A tracked robot tensions each track by pushing its rear idler back with an M12 jack screw, and this part is what the screw pushes from. It stands on the flat outer face of the side frame, over two 9 mm holes, one above the other and 36 mm apart. The idler sits on a sliding bar, 12.7 mm thick, which lies 1.5 mm off that face. The bar's front end is 55 mm behind the line of the holes when the track is tight, and comes up to 19 mm behind it for a track change. The screw has an 18 mm hexagon head and a lock nut, both in front, which must turn freely over the frame. At peak drive the track pushes forward with 3.6 kN. Mud and water are normal; 40 a year.

At 40 a year a plain block, milled from S355, is enough: 56 mm high, 20 mm along the robot and 20 mm out from the frame. It reaches 10 mm behind its screws, so the bar clears it by 9 mm when the track is slack.

The M12 thread runs through the full 20 mm and lies 11 mm off the frame. An 18 mm hexagon is 10.4 mm from centre to corner, so head and nut just clear the plate. Nearer the bar's middle, at 8 mm, they would not turn. The screw's end still covers most of the bar's thickness.

Two 9 mm holes take M8 screws above and below the thread. The push tries to tip the block about its front edge, 10 mm from the screws: 3.6 kN x 11 / 10 = 4 kN, shared by two screws.

The part in CadQuery (millimetres):

```python
"""Tension block."""

import cadquery as cq

SIDES = (1, -1)
CLEAR = {3: 3.4, 4: 4.5, 5: 5.5, 6: 6.6, 8: 9, 10: 11, 12: 13.5, 16: 17.5}

TENSION_SCREWS = [(0, b * 18) for b in SIDES]
TENSION_H = 20

# z along its screws, x along the robot
block = (
    cq.Workplane("XY")
    .box(20, 56, TENSION_H, centered=(True, True, False))
    .edges("|Z")
    .fillet(3)
    .faces(">Z")
    .workplane(origin=(0, 0, TENSION_H))
    .pushPoints(TENSION_SCREWS)
    .hole(CLEAR[8])
)
cross_bore = cq.Workplane("YZ", origin=(-10, 0, TENSION_H / 2 + 1)).circle(12 / 2).extrude(20)
block = block.cut(cross_bore)

result = block
```
